A clear bench box for testing a soft surgical arm needs its back wall. Floor and lid lie 240 mm apart, and the front is open. Positions are from the middle of the wall's bottom edge.

- Floor and lid are 5 mm thick. Each takes four tabs, centred 60 and 180 mm either side of the middle: the floor in slots, 30.5 x 5.5 mm, the lid in notches in its rear edge, 30.5 mm wide and 5.25 mm deep, open to the rear.
- Camera heads up to 45 mm across enter 63 mm up, at the middle and 90 and 180 mm either side. Two more enter on the middle line, 134 and 205 mm up.
- The wall carries up to 10 N from the lid. It alone keeps the lid from swaying left and right.
- People look through it.
- Floor and lid are 500 mm wide.
- Ten a year, in a dry laboratory.

The wall must be clear, flat and stiff in its own plane, and every feature is a through-cut. That suits 5 mm acrylic cut by laser in one pass, with no tooling for ten a year.

The plate is 430 mm wide and 240 high. Four tabs on each long edge, 30 mm wide and 5 high, fill the thickness of floor and lid. They have 0.5 mm of play in the floor's slots for cement; in the lid's notches it is 0.5 mm sideways and 0.25 mm in front. The notches are open behind, so there only the cement keeps the tabs from moving out to the rear. With tabs spread over 390 mm, the plate resists sideways sway in its plane, where it is stiffest.

The seven ports are 52 mm across, which leaves 3.5 mm all round a 45 mm camera head. The row keeps 38 mm of sheet between ports and the middle column 19 mm. The narrowest strips are 9 mm, above the top port and outside the end ports. With only 10 N to carry, that is enough.

The model, in CadQuery:

```python
"""Rear wall."""

import cadquery as cq

sheet = 5
box_height = 240
wall_length = 430
wall_port_d, wall_port_pitch, wall_ports, wall_port_z, wall_port_rise = 52, 90, 5, 63, 71
tab_w = 30
wall_tabs = (-180, -60, 60, 180)

ports = [((i - (wall_ports - 1) / 2) * wall_port_pitch, wall_port_z) for i in range(wall_ports)]
ports += [(0, wall_port_z + k * wall_port_rise) for k in (1, 2)]

result = (
    cq.Workplane("XY")
    .center(0, box_height / 2)
    .rect(wall_length, box_height)
    .extrude(sheet)
    .pushPoints([(x, 0) for x in wall_tabs])
    .rect(tab_w, box_height + 2 * sheet)
    .extrude(sheet)
)

drills = cq.Workplane("XY").pushPoints(ports).circle(wall_port_d / 2).extrude(sheet)
result = result.cut(drills)
```
